- Keeps the end turns of twelve coils off a stator's end face; one at each end, 10,000 a year.
- Datum: stack end z = 0. Stack 86 outside, 50 bore; teeth 6.4 wide every 30 degrees from 15; slots from radius 27.2 to 38.2, mouth 2. Slot liners stand out 2.5 mm.
- Each tooth gets 48 turns of 0.83 mm wire, reaching z = 6.3 at the inner end and 8.9 at the outer.
- At the rear, 24 terminal pins, 1.01 diameter, stand 39.55 mm out along each tooth and 3 mm to either side.
- They enter a ring board, underside at z = 10, 1.6 thick, with 1.7 mm locating holes at radius 39.6, at 15, 135 and 225 degrees.
- The housing bore is 84 mm round the front end turns and 86 mm or more round the rear ones. 600 V, 150 °C at worst, soldering close by, potted afterwards.

PPS with 40 % glass stands the soldering heat and the hot winding, and moulds into thin walls. One moulding serves both ends, so there is one tool; the front one simply leaves its posts and pin holes unused.

A 2.5 mm plate repeats the stack's slots and ends flush with the liners. On each tooth a rounded saddle lifts the wire by 0.8 mm, so it does not bend over a sharp edge. Inner guards rise to 7 mm, above the 6.3 mm of the inner turns, and keep wire out of the bore. An outer wall of the same height backs the coils; their outermost turns stand 1.9 mm above it.

That wall also takes the terminal pins in holes 3 mm deep, a light press. Three posts carry the board 1.1 mm above the highest turns, and their uneven spacing lets it go on one way only. Everything pulls along the axis, with the parting at the stack face.

The model, in CadQuery:

```python
"""End insulator."""

import math
import cadquery as cq

STATOR_BORE = 50
SLOTS = 12
TOOTH_W, SLOT_IN, SLOT_OUT, SLOT_MOUTH, SLOT_R = 6.4, 27.2, 38.2, 2, 0.5
INSULATOR_T, INSULATOR_D, WALL_H, GUARD_W = 2.5, 82, 7, 10
POST_R, POST_D, POST_H, PEG_D, PEG_H, PEG_ANGLES = 39.6, 2.4, 10, 1.6, 3.2, (15, 135, 225)  # uneven, so the board goes on one way only
COIL_IN = 28
COIL_OUT = 37.8
TERMINAL_AT = (39.55, 3)
TERMINAL_D = 1
TERMINAL_IN = 3
SADDLE = 0.8  # rounded rise on each tooth of the insulator, under the wire
TOOTH_ANGLES = [(k + 0.5) * 360 / SLOTS for k in range(SLOTS)]


def polar(radius, angle):
    return radius * math.cos(math.radians(angle)), radius * math.sin(math.radians(angle))


def lean(length, angle):
    return abs(length) * math.tan(math.radians(angle))


def turned(x, y, angle):
    c, s = polar(1, angle)
    return x * c - y * s, x * s + y * c


def on_tooth(u, v, side=1):
    """A point of the slot on +x, given along (u) and off (v) the middle of the tooth beside it."""
    c, s = polar(1, 180 / SLOTS)
    return u * c + v * s, side * (u * s - v * c)


def on_flank(x, v, side=1):
    """The point of the slot on +x that lies at x, and v off the middle of the tooth beside it."""
    c, s = polar(1, 180 / SLOTS)
    return x, side * (x * s - v) / c


def slot_points(start):
    """One slot, from a mouth that starts at radius start. The backs of its two tooth tips lie in one plane."""
    mouth, half = SLOT_MOUTH / 2, TOOTH_W / 2
    upper = [(start, mouth), (SLOT_IN, mouth), on_flank(SLOT_IN, half), on_tooth(SLOT_OUT, half)]
    return [(x, -y) for x, y in upper] + [(SLOT_OUT / polar(1, 180 / SLOTS)[0], 0)] + upper[::-1]


INSULATOR_BORE = STATOR_BORE + 0.4
COIL_TERMINALS = [(TERMINAL_AT[0], side * TERMINAL_AT[1]) for side in (-1, 1)]  # start and end
TERMINALS = [turned(*spot, a) for a in TOOTH_ANGLES for spot in COIL_TERMINALS]
PEGS = [polar(POST_R, a) for a in PEG_ANGLES]


def make_end_insulator():
    """Covers the stack's end; its outer wall and inner guards hold the end turns. The wall takes the terminal pins and carries the board on three posts."""
    r, bore = INSULATOR_D / 2, INSULATOR_BORE / 2
    rise, stem = WALL_H - INSULATOR_T, TOOTH_W / 2 - 0.1

    slot = (
        cq.Workplane("XY")
        .polyline(slot_points(STATOR_BORE / 2 - 1))
        .close()
        .extrude(INSULATOR_T)
        .edges("|Z and (not <X)")
        .fillet(SLOT_R)
    )

    # the guard's sloping sides run on into its stem
    half = [(bore + 0.2, GUARD_W / 2), (SLOT_IN - 0.6, GUARD_W / 2), (SLOT_IN + 0.4, 2 * stem - GUARD_W / 2)]
    stem_in, stem_out = SLOT_IN - 0.6, COIL_IN - 0.05
    guard_stem = (
        cq.Workplane("XY", origin=(0, 0, INSULATOR_T))
        .center((stem_in + stem_out) / 2, 0)
        .rect(stem_out - stem_in, 2 * stem)
        .extrude(rise, taper=1)
    )
    guard = (
        cq.Workplane("XY", origin=(0, 0, INSULATOR_T))
        .polyline([(u, -v) for u, v in half] + half[::-1])
        .close()
        .extrude(rise, taper=1)
        .union(guard_stem)
    )

    opening = (
        cq.Workplane("XY", origin=(0, 0, WALL_H))
        .polygon(SLOTS, 2 * (SLOT_OUT + 0.1) / polar(1, 180 / SLOTS)[0])
        .extrude(-rise, taper=0.6)
    )
    wall = cq.Workplane(
        obj=cq.Solid.makeCone(r, r - lean(rise, 0.6), rise, cq.Vector(0, 0, INSULATOR_T))
    ).cut(opening)

    saddle = (
        cq.Workplane("XY", origin=(COIL_IN + 0.6, 0, INSULATOR_T))
        .box(COIL_OUT - COIL_IN - 1.2, TOOTH_W, SADDLE, centered=(False, True, False))
        .edges("|X and >Z")
        .fillet(0.6)
    )

    insulator = cq.Workplane("XY").circle(r).circle(bore).extrude(INSULATOR_T)
    for k in range(SLOTS):
        insulator = insulator.cut(slot.rotate((0, 0, 0), (0, 0, 1), k * 360 / SLOTS))
    insulator = insulator.union(wall)
    for a in TOOTH_ANGLES:
        insulator = insulator.union(guard.rotate((0, 0, 0), (0, 0, 1), a))
        insulator = insulator.union(saddle.rotate((0, 0, 0), (0, 0, 1), a))

    terminals = (
        cq.Workplane("XY", origin=(0, 0, WALL_H))
        .pushPoints(TERMINALS)
        .circle(TERMINAL_D / 2)
        .extrude(-TERMINAL_IN)
    )
    insulator = insulator.cut(terminals)

    for x, y in PEGS:
        post = cq.Solid.makeCone(POST_D / 2, POST_D / 2 - 0.05, POST_H - WALL_H, cq.Vector(x, y, WALL_H))
        peg = cq.Solid.makeCone(PEG_D / 2, PEG_D / 2 - 0.15, PEG_H, cq.Vector(x, y, POST_H))
        insulator = insulator.union(cq.Workplane(obj=post)).union(cq.Workplane(obj=peg))
    return insulator


result = make_end_insulator()
```
